We need the ankle of a small walking robot: the part that hangs from a leg's two links and on which the foot rolls sideways. Use the middle of the foot's fork as datum, x to the rear.

- Links: 3.15 mm thick and 3.25 mm wide, reaching 2 mm below their pins. They swing ±20° fore and aft.
- Pins: 1.59 x 6.35 mm dowels, crosswise, at x −8.26 and +3.28. They are tight in the links, and this part must turn on them.
- Foot: its fork is 31.8 mm wide inside. It rolls ±28° about the x axis through the pins, on two 4-40 screws whose shoulders seat on this part's ends. Their threaded ends are 3.9 mm long, of which the first 0.9 mm under the shoulder is a relief without thread.
- Floor: 3.175 mm below the pins. The part may touch it but not stand below it at any roll.

This part, both links and the foot are nickel plated, about 0.005 mm thick. The load is up to 4 N on one pin. Yearly need: 1,200.

A round bar keeps the same height however the foot rolls, so I turn it from 6061 at 6.35 mm, where it just touches the floor. The dowels are then exactly as long as the bar is thick, and pressing stops flush.

The length is 31.67 mm, which leaves about 0.11 mm of end play in the fork after plating.

Each link gets a slot milled right through, 3.3 mm wide and 8.9 mm long. At 20° a link centred in its slot still clears the ends by about 0.5 mm, and 2.6 mm of metal stays between the slots. The dowel holes are drilled 1.65 mm, free after plating, with a lead-in on the side where the dowels enter.

Both ends are tapped 4-40. The front slot starts 3.1 mm from the end, so that thread breaks into it and the screw's tip stands 0.8 mm inside, clear of the link. With the relief under the screw's shoulder, only about 2.2 mm of thread grips there. That short thread is the weak spot, though the load is small.

CAD program (CadQuery, mm):

```python
"""Ankle bar."""

from math import radians, tan
import cadquery as cq

UNC4 = 2.845
UNC4_DRILL = 2.25
LEAD_IN = 0.3
HIP_SPACING = 11.53
BAR_D, BAR_NOMINAL, BAR_FIRST_PIN = 6.35, 31.75, 7.62
BAR_EASE = 0.04  # faced off each end, so that the plated bar has 0.11 of end play in the plated fork
BAR_L = BAR_NOMINAL - 2 * BAR_EASE
BAR_SLOT_L, BAR_SLOT_W = 8.9, 3.3
BAR_THREAD, BAR_DRILLED = 4.9, 6
PIN_FREE = 1.65  # stock drill, 0.05 free in the plated bar
PIN_XS = [BAR_FIRST_PIN - BAR_NOMINAL / 2 + k * HIP_SPACING for k in (0, 1)]
SIDES = (-1, 1)  # front end, rear end


def drilled(d, depth, thread_d, thread):
    """A blind hole below z = 0 with the drill's point, and the thread in it."""
    return (
        cq.Workplane("XZ")
        .polyline([
            (0, 0),
            (thread_d / 2, 0),
            (thread_d / 2, -thread),
            (d / 2, -thread),
            (d / 2, -depth),
            (0, -depth - d / 2 / tan(radians(59))),
        ])
        .close()
        .revolve(360, (0, 0, 0), (0, 1, 0))
    )


bar = (
    cq.Workplane("YZ")
    .circle(BAR_D / 2)
    .extrude(BAR_L / 2, both=True)
    .faces("<X or >X")
    .edges()
    .chamfer(LEAD_IN)
)

for s in SIDES:
    hole = drilled(UNC4_DRILL, BAR_DRILLED, UNC4, BAR_THREAD)
    bar = bar.cut(hole.rotate((0, 0, 0), (0, 1, 0), s * 90).translate((s * BAR_L / 2, 0, 0)))

slots = (
    cq.Workplane("XY")
    .pushPoints([(x, 0) for x in PIN_XS])
    .slot2D(BAR_SLOT_L, BAR_SLOT_W)
    .extrude(BAR_D, both=True)
)
bar = bar.cut(slots)

result = (
    bar.copyWorkplane(cq.Workplane("XZ", origin=(0, -BAR_D / 2, 0)))
    .pushPoints([(x, 0) for x in PIN_XS])
    .cskHole(PIN_FREE, PIN_FREE + 2 * LEAD_IN, 90)
)
```
